The oil box encloses a vacuum pump's working unit, holds its oil and sheds its heat.

Datums are the adaptor's joint face and the shaft axis. The face has four M8 holes, 76 mm to either side, 105 above and 75 below; a 3 mm O-ring cord seals it. The unit stands out 178 mm and is 120 wide, or 125 in the first 16 mm from the face, from 73 below to 104 above; two screw heads on its end, 12 to either side and 40 above, reach 185. Skids lie 90 below. Fan air leaves the face on both sides, 73.5 to 83.5 mm out.

The far end takes a gauge glass of 110.5 × 30.5 × 8 on an O-ring of cord 3, under a bezel of 38 × 142 × 4 with two M6 screws 122 apart. Levels from 8 below to 39 above must show. It also takes a G1/4 drain plug with an O-ring 13.6 × 2.4. Filler and exhaust are G3/4, facing up, with O-rings 28 × 2.

Inside: mineral oil, about 65 °C, 0.5 bar. Maximum width 190, length 266. Yearly need: 3,000.

At 3,000 a year a die pays, and the fins come free with it. The box is pressure die cast in A380, with 4 mm walls and 0.75° of draft, then milled, tapped and painted.

Eleven fins a side, 14 mm apart, stand 12 to 14.6 mm proud in the fan's air. The flange's sides stop at 73 mm so that this air gets past.

The seal encloses 135.5 × 196.5 mm. At 0.05 MPa that is 1,330 N, or 333 N a screw. The screws pass through lugs outside the seal, so they can't leak. The end wall is thinned to 3.4 mm in the label field; I estimate 32 MPa there, still to be tested, against a yield of about 160.

The glass pocket is 8.2 mm deep, so the glass floats on its O-ring, clear of the pocket's floor. Port recesses of 1.5 mm squeeze their rings by 0.5.

The drain's lower edge is level with the floor there. Draft makes the floor fall toward the joint, so about 0.03 litres stay unless the pump is tipped.

The part in CadQuery (millimetres):

```python
"""Oil box."""

import math
import cadquery as cq

INCH = 25.4
WIDTH = 172
HEIGHT = 206
MID = 15  # the body's middle above the shaft
TOP = MID + HEIGHT / 2
CORNERS = [(y, MID + z) for y in (-76, 76) for z in (-90, 90)]  # the oil box's M8 screws
DIE_STOCK = 0.7
GROOVE_W, GROOVE_H = 5 / 32 * INCH, 2.3  # face groove for a cord of 3
BOX_L, BOX_W, BOX_H, BOX_R, BOX_WALL, BOX_DRAFT = 202, 137, 198, 11, 4, 0.75
FLANGE_T, FLANGE_Y, LUG_L, LUG_W, LUG_H = 7, 73, 18, 26, 27
LUGS = [(s * (WIDTH - LUG_W) / 2, MID + t * (HEIGHT - LUG_H) / 2) for s in (-1, 1) for t in (-1, 1)]
FINS, FIN_PITCH, FIN_ROOT, FIN_TIP_Y, FIN_MID = 11, 14, 7, 81, 13.5
FIN_FROM, FIN_TO = 1.5 - BOX_L, -9  # they stop short of the joint face, from which the fan's air blows between them
RIDGE_Y, RIDGE_H = (28, 58), 2
BOX_SEAL = (135.5, 196.5, 10.25)  # width, height and corner radius of the groove's middle
PORT_X, PORT_Y, FILLER_Z, OUTLET_Z, SEAT_D, PORT_SEAL_H = -179, 39, 112.5, 116, 60, 1.5
G34 = (26.44, 1.814)
G14 = (13.16, 1.337)
DRAIN_X, DRAIN_Z, DRAIN_ROOF = -190, -71.5, 20  # the hole's lower edge is level with the floor
GLASS_Y, GLASS_Z, GLASS_W, GLASS_T, GLASS_SPAN, GLASS_SEAL_W, BEZEL_T = 40, -2, 30.5, 8, 80, 22, 4
GLASS_PLAY, GLASS_GROOVE_H = 0.2, 2.1  # the glass floats on its O-ring, clear of the seat
BEZEL_W = 38
BEZEL_H = 142
DRAIN_HEAD = 22
BEZEL_SCREWS = [(GLASS_Y, GLASS_Z + z) for z in (-61, 61)]
PX = (1, 0, 0)
NX = (-1, 0, 0)
NZ = (0, 0, -1)
LEAD_SLOPE = math.tan(math.radians(30))


class Holes:
    """Like holes: drill (pointed), flat (flat floor), ream, or tap (d and pitch of the thread). lead: width of a 30 degree lead-in for a seal."""

    def __init__(self, name, kind, way, places, d, depth, pitch=0, lead=0):
        self.name = name
        self.kind = kind
        self.way = way
        self.places = places
        self.d = d
        self.depth = depth
        self.pitch = pitch
        self.lead = lead

    @property
    def pilot(self):
        """Diameter and full depth of the drill that goes first."""
        if self.kind == "tap":
            return round(self.d - self.pitch, 1) if self.d < 14 else round(2 * (self.d - self.pitch)) / 2, self.depth + 2 * self.pitch
        return (self.d - (0.2 if self.d < 13 else 0.5), self.depth + 1) if self.kind == "ream" else (self.d, self.depth)

    @property
    def point(self):
        """Height of that drill's tip."""
        return 0.3 * self.pilot[0] if self.kind in ("drill", "tap") and self.pilot[0] <= 25 else 0


def at_x(x, places):
    return [(x, y, z) for y, z in places]


def drill(part, table):
    """Cuts a table of holes in the part."""
    for holes in table:
        (pilot, deep), r = holes.pilot, holes.d / 2
        step = [(r, holes.depth), (pilot / 2, holes.depth)] if pilot < holes.d else []
        mouth = [(r + holes.lead, 0), (r, holes.lead / LEAD_SLOPE)] if holes.lead else [(r, 0)]
        tool = turned([(0, 0), *mouth, *step, (pilot / 2, deep), (0, deep + holes.point)])
        for place in holes.places:
            part = part.cut(cq.Workplane(obj=tool.val().moved(cq.Location(cq.Plane(place, (0, 1, 0), holes.way)))))
    return part


def prism(outline, start, end, taper=0, plane="YZ"):
    """An outline drawn out along the plane's normal, narrowing toward its end."""
    return cq.Workplane(plane).workplane(offset=start).placeSketch(outline).extrude(end - start, taper=taper)


def turned(profile):
    """A profile of (radius, height) revolved about the Z axis."""
    return cq.Workplane("XZ").polyline(profile).close().revolve(360, (0, 0, 0), (0, 1, 0))


def disc(d, *places):
    return cq.Sketch().push(list(places)).circle(d / 2).reset()


def panel(u0, u1, v0, v1, r=0):
    sketch = cq.Sketch().push([((u0 + u1) / 2, (v0 + v1) / 2)]).rect(abs(u1 - u0), abs(v1 - v0)).reset()
    return sketch.vertices().fillet(r).reset() if r else sketch


def centred(u, v, w, h, r=0):
    return panel(u - w / 2, u + w / 2, v - h / 2, v + h / 2, r)


GLASS_X = -BOX_L + BEZEL_T
GLASS_SEAT = GLASS_X + GLASS_T + GLASS_PLAY
BOX_PORTS = [(PORT_X, -PORT_Y, FILLER_Z), (PORT_X, PORT_Y, OUTLET_Z)]
BOX_HOLES = [
    Holes("corner screws", "drill", NX, at_x(0, CORNERS), 9, LUG_L + 1),
    Holes("bezel screws", "tap", PX, at_x(GLASS_X, BEZEL_SCREWS), 6, 9.5, 1),
    Holes("drain seal", "flat", PX, [(DRAIN_X, 0, DRAIN_Z)], 19.5, 1.8),
    Holes("drain G1/4", "tap", PX, [(DRAIN_X, 0, DRAIN_Z)], G14[0], 13, G14[1]),
    Holes("filler and outlet seals", "flat", NZ, BOX_PORTS, 33, PORT_SEAL_H),
    Holes("filler and outlet G3/4", "tap", NZ, BOX_PORTS, G34[0], 17, G34[1])]


def glass_outline(width):
    slot = cq.Workplane("XY", origin=(GLASS_Y, GLASS_Z, 0)).slot2D(GLASS_SPAN + width, width, 90)
    return cq.Sketch().face(slot.val())


def bezel_outline(play=0):
    return centred(GLASS_Y, GLASS_Z, BEZEL_W + play, BEZEL_H + play, 8)


def lug_core(y, z):
    """Outline of a lug's core outside the seal, with every sharp corner rounded."""
    w, h, r = BOX_SEAL
    seal = next(iter(centred(0, MID, w + 6, h + 6, r + 3))).outerWire()
    up = math.copysign(9, z - MID)
    inner = cq.selectors.NearestToPointSelector((math.copysign(w / 2 + 3, y), z - up, 0))
    outer = cq.selectors.NearestToPointSelector((y - math.copysign(19, y), z + up, 0))
    return (
        centred(y - math.copysign(7, y), z, 24, 18, 4)
        .face(seal, mode="s")
        .reset()
        .vertices(inner + outer)
        .fillet(1.2)
        .reset()
    )


def oil_box_room():
    room = prism(centred(0, MID, BOX_W - 2 * BOX_WALL, BOX_H - 2 * BOX_WALL, BOX_R - BOX_WALL), DIE_STOCK, BOX_WALL - BOX_L, BOX_DRAFT)
    room = room.faces("<X").edges().fillet(1.5)
    for y, z in CORNERS:  # the lugs are cored outside the seal, and bear on the adaptor all round their screws
        room = room.union(prism(lug_core(y, z), DIE_STOCK, FLANGE_T - LUG_L, 1.2))
    return (
        room
        .cut(prism(panel(GLASS_Y - 23, 70, GLASS_Z - 75, GLASS_Z + 75, 8), -BOX_L, GLASS_X + BOX_WALL, 3))
        .cut(prism(glass_outline(39), -BOX_L, GLASS_SEAT + 5, 3))
        .cut(prism(disc(15, *BEZEL_SCREWS), -BOX_L, GLASS_X + 16, 3))
        .cut(prism(panel(-21, 21, -100, DRAIN_Z + DRAIN_ROOF + BOX_WALL, 8), -BOX_L, DRAIN_X + BOX_WALL, 3))
        .cut(prism(centred(0, DRAIN_Z - 6, 23, 35, 11), -BOX_L, DRAIN_X + 10, 3))
        .cut(prism(panel(-PORT_Y - 17, 17 - PORT_Y, FILLER_Z - 8.5, 130, 3), -BOX_L, PORT_X + 18, 1))
    )


def oil_box_casting():
    box = prism(centred(0, MID, BOX_W, BOX_H, BOX_R), DIE_STOCK, -BOX_L, BOX_DRAFT)
    box = box.faces("<X").edges().fillet(4)
    for y in (-41, 41):  # feet
        box = box.union(prism(centred(y, MID - BOX_H / 2 + 3, 36, 8, 3), -BOX_L + 27, -BOX_L + 4, 1))
    box = box.union(prism(disc(DRAIN_HEAD + 3, (0, DRAIN_Z)), DRAIN_X, DRAIN_X + 8, 10))
    box = box.union(prism(centred(0, MID, 140, HEIGHT - 0.4), DIE_STOCK, -FLANGE_T, 2))
    box = box.union(  # the top rises to the flange
        cq.Workplane("XZ")
        .polyline([(-FLANGE_T, TOP - 0.5), (0.5 - LUG_L, TOP - 4.5), (0.5 - LUG_L, TOP - 7), (-FLANGE_T, TOP - 7)])
        .close()
        .extrude(WIDTH / 2 - LUG_W + 3, both=True)
    )
    box = box.union(prism(panel(*RIDGE_Y, MID, MID + BOX_H / 2 + RIDGE_H, 4), DIE_STOCK, PORT_X, BOX_DRAFT))
    for y, z in LUGS:
        box = box.union(prism(centred(y, z, LUG_W, LUG_H, 6), DIE_STOCK, -LUG_L, 1))
    box = box.union(  # the flange's sides leave the air ducts open
        cq.Workplane("XY", origin=(0, 0, MID))
        .polyline([(DIE_STOCK, -FLANGE_Y), (DIE_STOCK, FLANGE_Y), (-4, FLANGE_Y - 0.3), (FIN_TO, 66), (FIN_TO, -66), (-4, 0.3 - FLANGE_Y)])
        .close()
        .extrude(HEIGHT / 2 - LUG_H + 6, both=True)
    )
    fin = prism(panel(FIN_FROM, FIN_TO + 1, -FIN_ROOT / 2, FIN_ROOT / 2, 3), -63, -FIN_TIP_Y + 0.5, 7, "XZ")
    for k in range(FINS):
        place = (0, 0, FIN_MID + (k - FINS // 2) * FIN_PITCH)
        box = box.union(fin.translate(place)).union(fin.mirror("XZ").translate(place))
    box = box.union(prism(centred(PORT_X + 2, PORT_Y, 44, 46, 6), FILLER_Z - 4, OUTLET_Z + DIE_STOCK, 8, "XY"))
    box = box.union(prism(disc(40, (PORT_X, -PORT_Y)), FILLER_Z - 4, FILLER_Z + DIE_STOCK, 8, "XY"))
    return (
        box
        .cut(oil_box_room())
        .cut(prism(bezel_outline(1), -BOX_L, GLASS_X, 3))
        .cut(prism(glass_outline(GLASS_W + 1), GLASS_X - 1, GLASS_SEAT - DIE_STOCK, 3))
        .cut(prism(glass_outline(14), GLASS_X, GLASS_SEAT + 6, 3))
        .cut(prism(disc(4.4, *BEZEL_SCREWS), GLASS_X - 1, GLASS_X + 11, 2))
        .cut(prism(disc(10.5, (0, DRAIN_Z)), DRAIN_X - 1, DRAIN_X + 10, 2))
        .cut(prism(panel(-54, 10, -49, 66, 3), -BOX_L, -BOX_L + 0.6, 10))  # field for the rating label
        .cut(prism(panel(-17, 17, -100, DRAIN_Z + DRAIN_ROOF, 5), -BOX_L, DRAIN_X, 3))
        .cut(prism(disc(8.4, *CORNERS), -LUG_L, FLANGE_T - LUG_L, 2))
        .cut(prism(disc(23.5, *[p[:2] for p in BOX_PORTS]), OUTLET_Z + 1, FILLER_Z - 13, 2.5, "XY"))
    )


w, h, r = BOX_SEAL
box = oil_box_casting().intersect(prism(panel(-200, 200, -200, TOP + 1), -BOX_L - 1, 0))
for x, y, z in BOX_PORTS:
    box = box.cut(prism(disc(SEAT_D, (x, y)), z, z + 2, plane="XY"))
box = box.cut(
    prism(centred(0, MID, w + GROOVE_W, h + GROOVE_W, r + GROOVE_W / 2), 0, -GROOVE_H)
    .cut(prism(centred(0, MID, w - GROOVE_W, h - GROOVE_W, r - GROOVE_W / 2), 0, -GROOVE_H))
)
box = box.cut(prism(glass_outline(GLASS_W + 1), GLASS_X, GLASS_SEAT))
box = box.cut(
    prism(glass_outline(GLASS_SEAL_W + GROOVE_W), GLASS_SEAT, GLASS_SEAT + GLASS_GROOVE_H)
    .cut(prism(glass_outline(GLASS_SEAL_W - GROOVE_W), GLASS_SEAT, GLASS_SEAT + GLASS_GROOVE_H))
)
box = drill(box, BOX_HOLES)

result = box
```
